Both ends of an open toothed belt meet on a robot's slide and must be held there as one loop. Your part is the toothed half of the clamp, between belt and beam. A flat pad presses on the belt's back with four M4 screws at 45 mm along the belt and 24 mm across it; they reach 6.8 mm past the belt's tooth root line.

The belt is 15 mm wide with round teeth, 5 mm pitch, 2 mm high, pointing at the beam. Its root line runs 10.3 mm from the beam's face. The clamp moves along that face without touching it. On either side fixed edges stand 20.5 mm from the belt's middle. Along the belt, guide blocks begin 33.8 mm from the clamp's middle one way and 50.8 mm the other.

One belt end can pull up to 950 N. 400 a year, in a hall with some oil mist.

The teeth have to carry the pull, since friction can't be trusted with oil about. The jaw is milled from 6061-T6, with twelve grooves at 5 mm pitch across its face, six for each belt end. At 950 N each tooth takes about 160 N. The grooves run on at one pitch through the middle, so the two ends lie in step like an unbroken belt.

The block is 60 mm long, which fits between the guide blocks with 3.8 mm at the tighter end. It is 35 mm wide, 3 mm clear of the fixed edges on both sides, and 9 mm thick, so it passes the beam at 1.3 mm.

The grooves are 3 mm wide and 2.2 mm deep, so the belt seats on its root line and not on its tooth tips. 6.8 mm of metal stays under them.

Four M4 threads go right through at the pad's pattern. They lie outside the belt, 2.5 mm from its edges, so the belt isn't pierced.

The model, in OpenSCAD:

```openscad
// Belt jaw. x runs along the belt, z = 0 is the belt's tooth root line, and the beam's face lies below, at z = -10.3.

$fn = 96;
eps = 0.01;

TOOTH_PITCH = 5;
GROOVE_W = 3;
GROOVE_DEEP = 2.2;
CROSS_CLAMP = [60, 35];
CROSS_CLAMP_SCREWS = [for (x = [-22.5, 22.5], y = [-12, 12]) [x, y]];

function tooth_places(length) =
    let (count = 2 * floor(length / TOOTH_PITCH / 2))
    [for (k = [0 : count - 1]) ((1 - count) / 2 + k) * TOOTH_PITCH];

module slot(travel, width) {
    hull()
        for (y = [-travel / 2, travel / 2])
            translate([0, y])
                circle(d = width);
}

// Grooves along y for the belt's teeth, in a face that looks up at that level.
module tooth_grooves(length, across, level) {
    rotate([90, 0, 0])
        linear_extrude(across + 2 * eps, center = true)
            for (x = tooth_places(length))
                translate([x, level - GROOVE_DEEP + GROOVE_W / 2 + 1])
                    slot(2, GROOVE_W);
}

JAW_T = 9;

difference() {
    translate([-CROSS_CLAMP[0] / 2, -CROSS_CLAMP[1] / 2, -JAW_T])
        cube([CROSS_CLAMP[0], CROSS_CLAMP[1], JAW_T]);

    tooth_grooves(CROSS_CLAMP[0], CROSS_CLAMP[1], 0);

    for (at = CROSS_CLAMP_SCREWS)
        translate([at[0], at[1], -JAW_T - eps])
            cylinder(d = 4, h = JAW_T + 2 * eps);
}
```
